The first sun gear of a planetary gearhead sits directly on the motor's shaft. Datum: the front face of the motor's bearing; positive toward the gears.
- Shaft: a ground seat of 3.014 mm from 0 to +10.2. The gear is pushed on toward the bearing, has to hold by its fit alone, and keeps the bearing's inner ring in place.
- Planets: three, 18 teeth, module 0.7, 20 degrees, no profile shift, at radius 10.7 mm, from +2.7 to +10.7. The motor is offered up to them when they are already in place.
- The stage is 5:1 with a 48-tooth ring, so this gear has 12 teeth.
- A neighbour that turns at another speed begins at +11.9.
- A washer with an 11 mm hole surrounds it.
- 4,500 rpm, up to 0.34 Nm, greased. 300 a year.

Twelve teeth at 20 degrees would be undercut by the hob. A profile shift of 0.3 avoids that, and it also brings the mesh from the standard 10.5 mm to the planets' 10.7. The tips come to 10.2 mm, which passes the 11 mm washer.

Each of three teeth takes 0.34 / (3 × 0.0042) = 27 N. The load is small, but this is the fastest gear in the train, so it is 16MnCr5, hobbed and case-hardened. The bore is ground after hardening, since a press fit of 0.014 mm allows no distortion. About 2 mm of metal stays between bore and tooth roots to hold that grip.

The gear is 10.2 mm long. It bears on the inner ring, meshes over 7.5 mm of the planets and stops 1.7 mm short of the next part. The teeth are chamfered at the free end to find the planets, and the bore at the bearing end to start the press.

The model, in CadQuery:

```python
"""Pinion. z = 0 is its free end, the brief's +10.2, and z runs toward the bearing, whose front face is at z = 10.2.

The stations (_Z, _FRONT, _BACK) run the same way along the gearhead's axis; BAND_FRONT is the bearing's front face.
"""

import math
import cadquery as cq

EDGE = 0.3
BAND_FRONT = 70.5
SHEET_THIN = 0.5  # thrust washer
FLANGE_BACK = 35
SPIGOT_L = 2
MODULE, PRESSURE_ANGLE, SHIFT, BACKLASH = 0.7, 20, 0.3, 0.03
SUN_TEETH = 12
SUN_TIP_D = MODULE * (SUN_TEETH + 2 + 2 * SHIFT)
TOOTH_DEPTH = 2.25 * MODULE
GEAR_W, GEAR_FLOAT, TOOTH_LEAD = 8, 0.2, 0.7
PIN_COLLAR_L = 1
CARRIER_T = 5
PINION_BORE = 3
JOURNAL_BACK = FLANGE_BACK + SPIGOT_L
OUTPUT_COLLAR_L = 1.7
OUTPUT_HEAD_Z = JOURNAL_BACK + OUTPUT_COLLAR_L
SECOND_PLANET_Z = OUTPUT_HEAD_Z + CARRIER_T + PIN_COLLAR_L + GEAR_FLOAT
CARRIER_Z = SECOND_PLANET_Z + GEAR_W + GEAR_FLOAT + SHEET_THIN
FIRST_PLANET_Z = CARRIER_Z + CARRIER_T + PIN_COLLAR_L + GEAR_FLOAT
PINION_Z = FIRST_PLANET_Z + 0.5  # ends short of the planets' far faces, clear of the neighbour at the brief's +11.9
PINION_W = BAND_FRONT - PINION_Z


def polar(r, angle):
    return r * math.cos(math.radians(angle)), r * math.sin(math.radians(angle))


def flank(teeth, shift, thinning, root_r, tip_r):
    """(radius, angle from the tooth's middle) along an involute flank."""
    pressure = math.radians(PRESSURE_ANGLE)
    pitch_r = MODULE * teeth / 2
    base_r = pitch_r * math.cos(pressure)
    half = (MODULE * (math.pi / 2 + 2 * shift * math.tan(pressure)) - thinning) / (2 * pitch_r) + math.tan(pressure) - pressure
    first, last = (math.sqrt(max(r / base_r, 1) ** 2 - 1) for r in (root_r, tip_r))
    rolls = [first + (last - first) * k / 4 for k in range(5)]
    return [(base_r * math.hypot(1, t), math.degrees(half - t + math.atan(t))) for t in rolls]


def gear(teeth, shift, thinning, root_d, tip_d, start=0):
    """A spur gear's outline, with a tooth at the start angle."""
    side, step = flank(teeth, shift, thinning, root_d / 2, tip_d / 2), 360 / teeth
    foot = side[0][1]
    undercut = side[0][0] > root_d / 2 + 1e-3
    outline = cq.Workplane("XY").moveTo(*polar(root_d / 2, start - foot))
    for middle in (start + k * step for k in range(teeth)):
        rise, fall = ([polar(r, middle + way * a) for r, a in side] for way in (-1, 1))
        if undercut:
            outline = outline.lineTo(*rise[0])
        outline = (
            outline.threePointArc(rise[3], rise[4])
            .threePointArc(polar(tip_d / 2, middle), fall[4])
            .threePointArc(fall[3], fall[0])
        )
        if undercut:
            outline = outline.lineTo(*polar(root_d / 2, middle + foot))
        outline = outline.threePointArc(
            polar(root_d / 2, middle + step / 2), polar(root_d / 2, middle + step - foot)
        )
    return outline.close()


def sun_teeth():
    return gear(SUN_TEETH, SHIFT, BACKLASH, SUN_TIP_D - 2 * TOOTH_DEPTH, SUN_TIP_D)


def tooth_lead(tip_d, z, way):
    """The corner that comes off the teeth's ends at z, so that they slide into mesh."""
    inner, outer = tip_d / 2 - TOOTH_LEAD, tip_d / 2 + TOOTH_LEAD
    return (
        cq.Workplane("XZ")
        .polyline([(inner, z), (outer, z), (outer, z + 2 * way * TOOTH_LEAD)])
        .close()
        .revolve(360, (0, 0, 0), (0, 1, 0))
    )


pinion = (
    sun_teeth()
    .extrude(PINION_W)
    .cut(tooth_lead(SUN_TIP_D, 0, 1))
    .faces(">Z")
    .workplane(origin=(0, 0, PINION_W))
    .cskHole(PINION_BORE, PINION_BORE + 2 * EDGE, 90)
)

result = pinion
```
